- Closes the battery bay of a pallet stacker at the back and ties the mast's foot to the chassis.
- Datum: centreline, and top of the floor plate it stands on.
- Sides: inner faces 404 mm each side. One side is mostly a removable door.
- Mast rails: welded to the rear face, 247 to 292 each side. The load tips them away from the wall with 8 kN m in all.
- Hydraulic elbows, 18 mm thick, pass through at ±320, 42 up.
- A 4 mm sensor lead passes at ±385, 117 up, in a bush for a 10 mm hole.
- Two more 4 mm leads lie on the floor plate within 10 mm of the centre.
- A sheet deck with M6 nuts is screwed on at ±100 and ±382, 580 up; its bend starts 610 up.
- Indoors, coated with the chassis. 150 a year.

The wall has to join the floor, the fixed parts of the sides and the mast, so a flat plate that is welded to them does the work. It is S235, 8 mm thick and laser-cut: every opening comes in the same cut, and nothing needs machining.

It fills the space between the sides, 808 mm, and is 602 high, which stays 8 mm below the deck's bend. That height also gives the rails a long weld: 8 kN m over 0.6 m is a pull of about 13 kN near the top, shared by two rails.

The elbows get 30 mm holes, 6 mm clear all round. The two floor leads pass through a notch 50 wide and 14 high, open at the bottom, so they can lie on the floor plate. The deck's holes are 8 mm for M6 screws, which leaves 1 mm each way to find the nuts after welding. The cut outline is broken by 0.3 mm so that the coating holds on it.

CAD program (CadQuery, mm):

```python
"""Rear wall, drawn flat: x runs across from the centreline and y up from the ground, so the top of the floor plate lies at y = 88."""

import cadquery as cq

SIDES = (-1, 1)
CLEAR = {3: 3.4, 4: 4.5, 5: 5.5, 6: 6.6, 8: 9, 10: 11, 12: 13.5, 16: 17.5}
EDGE_BREAK = 0.3  # on the outline's edges, brushed by hand: the wall is too large to tumble
SIDE_HOLE = 10
FLARE_Y = 410
SIDE_T = 6
WALL_T = 8
WALL_Z = 690
BASE_Z = 76
BASE_T = 12
BASE_TOP = BASE_Z + BASE_T
DECK_SCREWS = [(y, WALL_Z - 22) for y in (-382, -100, 100, 382)]
SIDE_WIRE = (385, 205)  # the side sensors' leads pass the rear wall here, as x and y
WALL_NOTCH = (25, 14)
RAM_Y = 320
PORT_Z = 130

notch = (
    cq.Workplane("XY", origin=(0, BASE_TOP - 10, 0))
    .box(2 * WALL_NOTCH[0], WALL_NOTCH[1] + 10, WALL_T, centered=(True, False, False))
    .edges("|Z")
    .fillet(6)
)

plate = (
    cq.Workplane("XY", origin=(0, BASE_TOP, 0))
    .box(2 * (FLARE_Y - SIDE_T), WALL_Z - BASE_TOP, WALL_T, centered=(True, False, False))
    .cut(notch)
    .faces("|Z")
    .edges()
    .chamfer(EDGE_BREAK)
)

result = (
    plate.faces(">Z")
    .workplane(origin=(0, 0, 0))
    .pushPoints([(s * RAM_Y, PORT_Z) for s in SIDES])
    .hole(30)
    .pushPoints(DECK_SCREWS)
    .hole(CLEAR[6] + 1.4)
    .pushPoints([(s * SIDE_WIRE[0], SIDE_WIRE[1]) for s in SIDES])
    .hole(SIDE_HOLE)
)
```
